At the tail of a foam drone a pusher motor is screwed to a 2 mm metal cross. We need the piece between that cross and the foam, 10,000 a year.

Datum: the cross's front face, z = 0, on the shaft's axis, z pointing aft. The cross is held by four 2.2 × 9.5 mm thread-forming screws from behind, on a 17 mm radius at 45° to the vertical. The body's two halves close round the piece from above and below. The foam leaves room for 38 mm square at z = 0, growing to 48 mm square at z = −22. Three 2 mm motor wires and the cooling air pass through the middle.

Thrust is 5 N forward, torque 0.1 N m at most. The motor with its propeller weighs about 55 g and sees 10 g on landing. The motor runs warm.

Foam can't take screws, so the loads have to be spread over its surface. I make a square duct, which transmits torque by its shape and leaves the middle open for wires and air.

It's 32 mm square at the front, 22 mm long, with 1.6 mm walls. A flange at the front end, 39 mm square and 1.6 mm thick, drops into a slot in both body halves. The thrust pushes it forward on nearly 500 mm² of foam, or 0.01 MPa, and it keeps the motor from being pulled out.

The four screw bosses stand in the corners and merge with the walls, which stiffen them. They're 9 mm deep, since each screw enters 7.5 mm after passing the cross. The holes are about 1.8 mm wide for the forming thread.

Glass-filled nylon stays stiff next to a warm motor and holds formed threads. The duct has 1° of draft inside and out, so the injection mould opens along the shaft.

The part in build123d (millimetres):

```python
"""Motor mount. An open duct with a screw boss in each corner. The motor cross lies on it at z = 0."""

from build123d import *

DRAFT = 1
MOUNT_W, MOUNT_L, MOUNT_WALL, MOUNT_FLANGE, MOUNT_BOSS = 32, 22, 1.6, 3.5, 9
CROSS_R = 17
CROSS_HOLES = [(CROSS_R, 0), (0, CROSS_R), (-CROSS_R, 0), (0, -CROSS_R)]
PILOT = 1.8
BOSS_D = 5
UNDER = (Align.CENTER, Align.CENTER, Align.MAX)


def level(z):
    return Plane.XY.offset(z)


corners = [(Rot(0, 0, 45) * Pos(x, y)).position for x, y in CROSS_HOLES]
with BuildPart() as mount:
    with BuildSketch(level(-MOUNT_L)):
        RectangleRounded(MOUNT_W, MOUNT_W, 4)
    extrude(amount=MOUNT_L, taper=DRAFT)
    with BuildSketch(level(-MOUNT_L)):
        RectangleRounded(MOUNT_W + 2 * MOUNT_FLANGE, MOUNT_W + 2 * MOUNT_FLANGE, 4)
    extrude(amount=MOUNT_WALL)
    with BuildSketch(level(-MOUNT_L)):
        RectangleRounded(MOUNT_W - 2 * MOUNT_WALL, MOUNT_W - 2 * MOUNT_WALL, 4 - MOUNT_WALL)
    extrude(amount=MOUNT_L, taper=DRAFT, mode=Mode.SUBTRACT)
    with Locations(*corners):
        Cone(BOSS_D / 2 + 0.2, BOSS_D / 2 + 0.4, MOUNT_BOSS, align=UNDER)
        Cone(PILOT / 2 - 0.06, PILOT / 2 + 0.04, MOUNT_BOSS, align=UNDER, mode=Mode.SUBTRACT)

result = mount.part
```
